The rear eye of an electric linear actuator is one piece with a threaded neck, which passes out through the rear cover, and we need the nut that draws the eye's inner shoulder against that cover. From the cover's flat outer seat, 42 mm across with a 28.06 mm hole, the neck stands out with 6.5 mm of M28 x 1.5 thread; the nut has to go on over the 25.4 mm round eye behind it, and a fork end swings at 13 mm radius about a pin 21.6 mm from the seat. Thrust and brake torque bypass the nut, which carries its own tightening and the actuator's weight of up to 8.5 kg, in mud, washing and rain from -25 to 70 °C; an O-ring inside the cover does the sealing, and we build 30,000 actuators a year with one nut each.

The nut only clamps: 8.5 kg x 9.81 = 83 N is little for an M28 thread, so strength doesn't choose the steel. Free-cutting 11SMnPb30 comes as hexagon bar, which leaves sawing, facing, boring, threading and one chamfer. Nickel plating protects it from mud and washing.

- **Closed ring:** the nut's thread is about 26.4 mm at its crests, so it passes over the 25.4 mm eye and needs no split.
- **36 mm across flats:** this leaves 4 mm of wall outside the thread. The corners measure 36 / cos 30° = 41.6 mm and stay on the 42 mm seat; a 41 mm hexagon would overhang it at 47.3 mm.
- **6.5 mm high:** it uses the neck's whole thread, 6.5 / 1.5 = 4.3 turns. The fork end comes to 21.6 - 13 = 8.6 mm from the seat, so 2.1 mm stays free.
- **Chamfer on one face:** it takes the sharp corners off the exposed side, while the full hexagon bears on the cover.

CAD program (OpenSCAD, mm):

```openscad
// Adapter nut.

$fn = 96;

neck_d = 28;  // M28 x 1.5
nut_af = 36;
nut_l = 6.5;

// A solid of revolution about z through [diameter, z] points.
module turned(points) {
    rotate_extrude()
        polygon([for (p = points) [p[0] / 2, p[1]]]);
}

module nut(thread, flats, length) {
    intersection() {
        linear_extrude(height = length)
            circle(r = flats / 2 / cos(30), $fn = 6);
        turned([
            [thread, 0],
            [flats + 8, 0],
            [flats + 8, length - 4.5 * tan(30)],
            [flats - 1, length],
            [thread, length]
        ]);
    }
}

nut(neck_d, nut_af, nut_l);
```
